At each end of its stroke, an air cylinder's piston needs something soft to land on. The moving parts weigh about 0.2 kg and arrive at up to 0.7 m/s. Air then holds them there with up to 491 N.

The bumper is kept on a 12 mm hub, behind a lip 14.4 mm across. From the piston's face, the lip starts at 1.2 mm and ends at 2 mm. The bumper travels in a 25 mm bore, which widens at each end. There it lands on a flat metal ring, 13.2 to 25.6 mm in diameter. The metal lip should touch only if the bumper is overloaded.

When the next stroke starts, air comes from the middle of that ring and must reach the whole piston face at once. The air is slightly greasy, at 0 to 60 °C. Two go into each cylinder, 40,000 a year.

The landing energy is small, 0.5 x 0.2 x 0.7² = 0.05 J, so a plain rubber ring will do. I take NBR for the grease, at 85 Shore A to limit the squeeze under steady air load.

The ring is 3 mm thick and stands 1 mm above the lip. It must therefore be squeezed by a third before metal meets metal. Its outside is 23.5 mm, which leaves room to bulge inside the bore. The landing face is 227 mm², so 491 N gives 2.2 MPa.

The 11.6 mm bore grips the hub, and a 14.8 mm recess clears the lip. The rubber is stretched over the lip and needs no glue.

Four half-round vents, 2 mm wide, cross the landing face and let air out to the rim. Recess and vents all open to one side, so a simple two-part compression mould releases the ring.

The part in OpenSCAD (millimetres):

```openscad
// Bumper.

$fn = 96;
eps = 0.01;

LIP_Z = 1.2;
BUMPER_D = 23.5;
BUMPER_T = 3;
BUMPER_BORE = 11.6;
BUMPER_RECESS_D = 14.8;
VENT_R = 1;  // half-round, let air past a seated bumper
VENTS = 4;

module bumper() {
    difference() {
        cylinder(d = BUMPER_D, h = BUMPER_T);

        translate([0, 0, -eps])
            cylinder(d = BUMPER_BORE, h = BUMPER_T + 2 * eps);

        translate([0, 0, LIP_Z])
            cylinder(d = BUMPER_RECESS_D, h = BUMPER_T);

        for (i = [0 : VENTS - 1])
            rotate([0, 0, i * 360 / VENTS])
                translate([BUMPER_D / 2, 0, BUMPER_T])
                    rotate([0, 90, 0])
                        cylinder(r = VENT_R, h = BUMPER_D / 2, center = true);
    }
}

bumper();
```
